In a dancing toy robot a level 3 mm steel rod links the two legs, so that one swings back as the other swings forward; this part carries the rod at its middle and lets it turn ±6° about an upright axis, once or twice a second. Taking the rod's centre as datum, the pelvis offers two ABS shelves, one above and one below, each 1.5 mm thick with its near face 4.3 mm away and a 3.2 mm bore on the upright axis, split so that the part is laid in from the front; the rod is knurled over its middle 10 mm and must not slip. With the motors stalled each rod end pushes 33 N the same way, so the pivot takes 66 N, dry and indoors, and 200,000 are needed a year.

The pivot turns constantly in ABS without oil, so I choose acetal, injection moulded. The mould parts through the upright pegs, and core pins from both sides form the rod's bore.

- **Grip on the rod:** the bore is 2.96 mm for a 3 mm rod, a press of 0.04 mm. The barrel is 14 mm long, so it covers the 10 mm knurl with 2 mm to spare at each end. Its wall is 1.3 mm.
- **Pivot:** 3 mm pegs run in the 3.2 mm bores. They reach 6.2 mm from the centre, which takes them right through the shelves.
- **Height:** a 4.8 mm shoulder under each peg ends 4 mm from the centre, 0.3 mm short of the shelf.

Each peg carries 33 N at mid-shelf, 1.05 mm beyond its shoulder. Bending is 33 x 1.05 / 2.65 = 13 MPa, which acetal bears easily.

The part in build123d (millimetres):

```python
"""Rocker sleeve."""

from build123d import *

TIGHT = 0.02
HIP_Z = 117.5
ROCKER_Z = HIP_Z + 9
ROD_R = 1.5
ROCKER_SHELVES, ROCKER_PEG_R = [(ROCKER_Z - 5.8, ROCKER_Z - 4.3), (ROCKER_Z + 4.3, ROCKER_Z + 5.8)], 1.5

reach = ROCKER_SHELVES[1][0] - ROCKER_Z - 0.3
with BuildPart() as part:
    with BuildSketch(Plane.XY):
        Polygon((-7, 0), (7, 0), (7, ROD_R + 1.3), (-7, ROD_R + 1.3), align=None)
    revolve(axis=Axis.X)
    Cylinder(2.4, 2 * reach)
    Cylinder(ROCKER_PEG_R, 2 * reach + 4.4)
    Cylinder(ROD_R - TIGHT, 20, rotation=(0, 90, 0), mode=Mode.SUBTRACT)

result = part.part
```
